When a robot's lower arm overruns its range, a steel block on the arm runs toward a cast aluminium lug on the turret. This part sits on the block's flat face, 28 mm wide, and takes the blow. The line of contact passes 104 mm from the shoulder axis. At the end of the working range 33 mm remain between block and lug, and the part must not touch yet. It has to bear the drive's peak torque of 1,500 N m without harm, but in a crash absorb 560 J while the force stays under 55 kN, so that the lug survives. Afterwards a school technician replaces it. Two per robot, 600 a year.

Two loads set the section. The drive's peak pushes with 1,500 / 0.104 = 14.4 kN, which must leave no mark, and the crash must crush the part below 55 kN. A solid 26 mm rod has 531 mm² and would pass far more force to the lug. A cup of 26 mm outside and 19 inside has 247 mm²: 58 MPa at the peak, and folding at about 45 kN, or 182 MPa, on average. The first peak is higher, and there the cup as drawn misses: 6063-T6 typically yields near 215 MPa, which is 53 kN, but so thick a wall hardens before it folds, toward the bar's strength of about 240 MPa, or 59 kN. The cup must shrink to 23 mm outside and 16 inside, with the same wall: 214 mm², which is 67 MPa at the drive's peak, about 51 kN at 240 MPa, and folding at about 39 kN on average. A cup from each batch of bar must still be crushed first, and the batch used only if the peak stays below 55 kN.

Over 16 mm of folding the cup as drawn takes about 700 J and the smaller one about 620 J, still to be tested. The length of 28 mm stays 5 mm clear at the end of the range, and leaves 12 mm after the crash for the 3 mm floor and the screw's head.

I turn it from 6063-T6 bar, soft enough to fold, and paint it. One M5 through the floor, its head inside the cup, makes it a two-minute spare.

CAD program (build123d, mm):

```python
"""Stop cup."""

import math
from typing import NamedTuple
from build123d import *

LEAD = 0.5  # chamfer on the cup's edges
PITCH = {3: 0.5, 4: 0.7, 5: 0.8, 6: 1, 8: 1.25, 10: 1.5, 12: 1.75}
CLEARANCE = {3: 3.4, 4: 4.5, 5: 5.5, 6: 6.6, 8: 9, 10: 11, 12: 13.5}
COUNTERBORE = {3: 6.5, 4: 8, 5: 10, 6: 11, 8: 14, 10: 18}


def leftward(y, x=0, z=0):
    return Plane((x, y, z), (1, 0, 0), (0, 1, 0))


def forward(x, y=0, z=0):
    return Plane((x, y, z), (0, 1, 0), (1, 0, 0))


def backward(x, y=0, z=0):
    return Plane((x, y, z), (0, 1, 0), (-1, 0, 0))


class Cut(NamedTuple):
    """A feature that goes depth into the face "on", and clears what stands up to rise above it.

    kind: face, back (a face behind a bore), flat and slot (over an outline), seat (a fitting bore), bore, groove (in a bore), spigot, hole, sink, dowel, tap.
    cored: the diameter that is open before it is cut; round a spigot, the diameter that is cleared.
    broken: a hole or tap that stays open to the hand is countersunk.
    """
    kind: str
    on: Plane
    d: float = 0
    depth: float = 0
    at: tuple = ((0, 0),)
    rise: float = 0
    cored: float = 0
    outline: tuple = ()
    broken: bool = False

    @property
    def countersink(self):
        return math.ceil(self.d) + 2 * LEAD

    @property
    def drilled(self):
        """Depth of a tapped hole's core at its full diameter."""
        return self.depth + 1.5 * PITCH[self.d] + 0.3

    @property
    def pilot(self):
        """The drill before the reamer."""
        return round(self.d) - (0.15 if self.d < 13 else 0.25)


class Bolts(NamedTuple):
    """Screws whose heads bear grip above the tapped face "on"."""
    on: Plane
    at: list
    size: int
    grip: float
    length: int
    standard: str = "ISO4762"

    def holes(self, sink=0, through=None):
        under = self.on.offset(self.grip)
        sinks = [Cut("sink", under, COUNTERBORE[self.size], at=self.at, rise=sink)] if sink else []
        return [*sinks, Cut("hole", under, CLEARANCE[self.size], (through or self.grip) + 0.5, self.at)]

    def taps(self, through=0):
        pitch = PITCH[self.size]
        return [Cut("tap", self.on, self.size, through + 2 * pitch if through else self.length - self.grip + 1.6 * pitch, self.at)]


class Round(NamedTuple):
    """A body of revolution about the normal of "on": corners (radius, height), with the square outer edges broken."""
    on: Plane
    corners: list
    edge: float = LEAD

    @property
    def profile(self):
        points = [Vector(*p) for p in self.corners]
        way = math.copysign(1, sum(a.cross(b).Z for a, b in zip(points, points[1:] + points[:1])))
        broken = []
        for a, b, c in zip(points[-1:] + points[:-1], points, points[1:] + points[:1]):
            before, after = a - b, c - b
            square = way * after.normalized().cross(before.normalized()).Z > 0.999
            if self.edge and square and b.X > 0 and min(before.length, after.length) > 2.5 * self.edge:
                broken += [b + before.normalized() * self.edge, b + after.normalized() * self.edge]
            else:
                broken.append(b)
        return [(p.X, p.Y) for p in broken]


def turn(shape, mode=Mode.ADD):
    with BuildSketch(Plane(shape.on.origin, shape.on.x_dir, -shape.on.y_dir)) as half:
        Polygon(*shape.profile, align=None)
    revolve(half.sketch, Axis(shape.on.origin, shape.on.z_dir), mode=mode)


def boss(on, d, height, mode=Mode.ADD):
    with Locations(on):
        Cylinder(d / 2, height, align=(Align.CENTER, Align.CENTER, Align.MIN), mode=mode)


class Tee(NamedTuple):
    """A stop block that stands on the plane on; foot and web are each a length along x and a height."""
    on: Plane
    foot: tuple
    web: tuple
    width: float
    root: float = 5

    @property
    def side(self):
        return Plane(self.on.from_local_coords((0, self.width / 2)), self.on.x_dir, -self.on.y_dir)

    @property
    def corners(self):
        (length, low), (thickness, high) = self.foot, self.web
        half = [(length / 2, 0, 0), (length / 2, low, 0), (thickness / 2, low, self.root), (thickness / 2, high, 0)]
        return [half[0], *((-u, v, radius) for u, v, radius in half), *half[:0:-1]]


ARM_FACE_Y = -85
STOP_AT, STOP_SUNK, CUP, CUP_FLOOR, CUP_Y = (-13, 104), 12, (19, 26, 28), 3, -65  # the cup's bore, diameter and length
STOP_ON = leftward(ARM_FACE_Y - 3, *STOP_AT)
J2_STOP = Tee(STOP_ON.offset(-STOP_SUNK), (70, 17), (16, 48), 28)
CUP_BOLTS = [Bolts(on(STOP_AT[0] + side * J2_STOP.web[0] / 2, CUP_Y, STOP_AT[1]), [(0, 0)], 5, CUP_FLOOR, 10) for on, side in ((forward, 1), (backward, -1))]
STOP_CUP = Round(Plane.XY, [(0, 0), (CUP[1] / 2, 0), (CUP[1] / 2, CUP[2]), (CUP[0] / 2, CUP[2]), (CUP[0] / 2, CUP_FLOOR), (0, CUP_FLOOR)])

with BuildPart() as cup:
    turn(STOP_CUP)
    boss(Plane.XY, CLEARANCE[CUP_BOLTS[0].size], CUP_FLOOR, Mode.SUBTRACT)

result = cup.part
```
